A 9.8 kg battery pack slides into a mobile robot on a tray, under a steel bed plate, and this part keeps the pack's top from tilting up into the screw heads that hang 3.3 mm below the plate. Measured from the plate's underside and its outer edge, the pack's top runs 6 mm down and its inner end stops 393 mm in; one part lies 34 mm to each side of the pack's middle line and is joined to the plate, bridging openings up to 76 mm long. A pack pushed in at a slant can press up with its full weight, about 100 N, and its top edge must not catch at the entrance. The place is dry, and 1,600 are needed a year.

The part has to be deeper than the 3.3 mm screw heads and shallower than the 6 mm of room. A bar 4 mm deep does both: the pack meets it 0.7 mm before any head, and normally slides 2 mm clear.

That is a stock flat bar, 8 x 4 mm in S235, sawn to 388 mm and welded to the plate. It needs no holes, so no screw of its own can hang in the pack's way.

Over the longest opening, 100 N in the middle gives 100 x 76 / 4 = 1.9 N m. Divided by 8 x 4² / 6 = 21 mm³, that is 89 MPa, well under the yield of 235.

The outer end is mitred at 60 degrees. The slope climbs the 4 mm over 7 mm of length, so a pack that enters high is led down instead of stopping against a square end. The inner end stays square, since nothing enters there.

CAD program (build123d, mm):

```python
"""Tray guide. Keeps the pack level and clear of the screw heads under the bed. The plate's underside is z = 0, and its outer edge lies at x = 228."""

import math
from build123d import *

ADD = Mode.ADD
TOP = Plane.XY
FRONT = Plane.XZ


def tan(degrees):
    return math.tan(math.radians(degrees))


BED_X = 228
TRAY_X = -170
TRAY_GUIDE = (8, 4)
TRAY_GUIDE_MITRE = 60


def outline(points, plane=TOP, r=0):
    """A closed outline whose corners are rounded by r, or by a list of radii."""
    with BuildSketch(plane) as sketch:
        turn = sum(a[0] * b[1] - a[1] * b[0] for a, b in zip(points, [*points[1:], points[0]]))
        Polygon(*(points if turn > 0 else points[::-1]), align=None)
        for point, radius in zip(points, r if isinstance(r, list) else [r] * len(points)):
            if radius:
                fillet(sketch.vertices().sort_by_distance((*point, 0))[0], radius)
    return sketch.sketch


def slab(points, start, end, plane=TOP, r=0, mode=ADD, taper=0):
    extrude(outline(points, plane.offset(start), r), end - start, taper=taper, mode=mode)


w, t = TRAY_GUIDE
with BuildPart() as guide:
    slab([(TRAY_X + 10, 0), (TRAY_X + 10, -t), (BED_X - t * tan(TRAY_GUIDE_MITRE), -t), (BED_X, 0)], -w / 2, w / 2, FRONT)

result = guide.part
```
